A small angle sensor in the thumb linkage of a worn device sits on a circuit board in an open pocket. This part closes the pocket and must hold the board still, because any shift reads as a false angle.

Datum: the board's outer face, on the shaft's axis. x runs along the board's tail, z outward.

- Board: 11 mm round about the axis, tail to x = 17.4, from y = −5.5 to an edge that slopes from 4 to 1.6. The pocket is 0.15 mm larger all round.
- Housing rim: z = 0.35, 13.2 mm round about the axis, tail to x = 19, from y = −6.6 to an edge that slopes from 5.2 to 2.7.
- A boss stands in the board's forked tail at (16.2, −2.6), its top at z = −0.15, with a 1.25 mm hole for a 1.6 mm thread-forming screw.
- A shaft 3.9 mm thick comes out along the axis and rolls ±30 degrees. It mustn't be touched.
- A moving bar on that shaft, 8 by 7 mm about the axis, begins at z = 2.7.
- 50 a year.

The clamping force has to reach the board, not the housing. So the lid carries a raised pad, 0.5 mm high, in the board's own outline. The pad enters the pocket and bears on the board, while the lid's rim stays 0.15 mm off the housing. The boss is also 0.15 mm short, so at the drawn sizes tightening the screw presses on the board.

Depth is tight, with the moving bar only 2.7 mm from the board. The plate is 1.8 mm thick and ends at 2.3, which leaves 0.4 mm. The screw's head sits in a recess 1 mm deep, with 1.3 mm of plate and pad under it. The head is 1.33 mm high and stands out to 2.63, but it lies 16 mm from the axis, where the bar never passes.

A 4.6 mm hole runs right through for the shaft, with about 0.35 mm of air around it. The outline follows the housing's.

It is printed in PA12 by sintering, which needs no tool. But sintering can miss a step by 0.2 mm, and the board's thickness varies by about 0.08 mm, so either 0.15 mm gap can close and leave the board loose. Each lid is therefore tried before its screw goes in: with the lid pressed on the board, a 0.05 mm feeler must pass under the rim, and the board must stand at least 0.05 mm above the boss. Where either fails, thin tape on the pad, clear of the boss, makes up the difference.

The part in CadQuery (millimetres):

```python
"""Thumb lid. Origin and x are the brief's, but z points into the pocket, so y and z have the opposite sign."""

import math

import cadquery as cq

CLEAR_D = 1.8
HEAD_D = 3.4
POT_R = 5.5
SHAFT_HOLE_D = 4.6
CARRIER_L = 17.4
CARRIER_BACK = (4, 1.6)
CARRIER_SCREW_AT = (16.2, 2.6)
PAD_H, LID_T, LID_SINK = 0.5, 1.8, 1
HOUSING_H = 19
HOUSING_R = 6.6
HOUSING_FRONT = (5.2, 2.7)
LID_FACE = -PAD_H


def keyhole(plane, radius, length, back):
    """The outline of a carrier board, and of what encloses it."""
    # where the sloping side leaves the circle
    slope = (back[0] - back[1]) / length
    a, b = 1 + slope**2, slope * back[0]
    x = (b + math.sqrt(b**2 + a * (radius**2 - back[0] ** 2))) / a
    y = slope * x - back[0]
    return (
        plane.moveTo(x, y)
        .lineTo(length, -back[1])
        .lineTo(length, radius)
        .lineTo(0, radius)
        .threePointArc((-radius, 0), (x, y))
        .close()
    )


shaft_room = PAD_H + LID_T

face, outside = cq.Workplane("XY", origin=(0, 0, LID_FACE)), LID_FACE - LID_T
screw = cq.Workplane("XY", origin=(*CARRIER_SCREW_AT, outside))

lid = (
    keyhole(face, HOUSING_R, HOUSING_H, HOUSING_FRONT)
    .extrude(-LID_T)
    .union(keyhole(cq.Workplane("XY", origin=(0, 0, LID_FACE)), POT_R, CARRIER_L, CARRIER_BACK).extrude(PAD_H))
    .cut(cq.Workplane("XY").circle(SHAFT_HOLE_D / 2).extrude(-shaft_room))
    .cut(screw.circle(HEAD_D / 2).extrude(LID_SINK))
    .cut(screw.circle(CLEAR_D / 2).extrude(LID_T + PAD_H))
)

result = lid
```
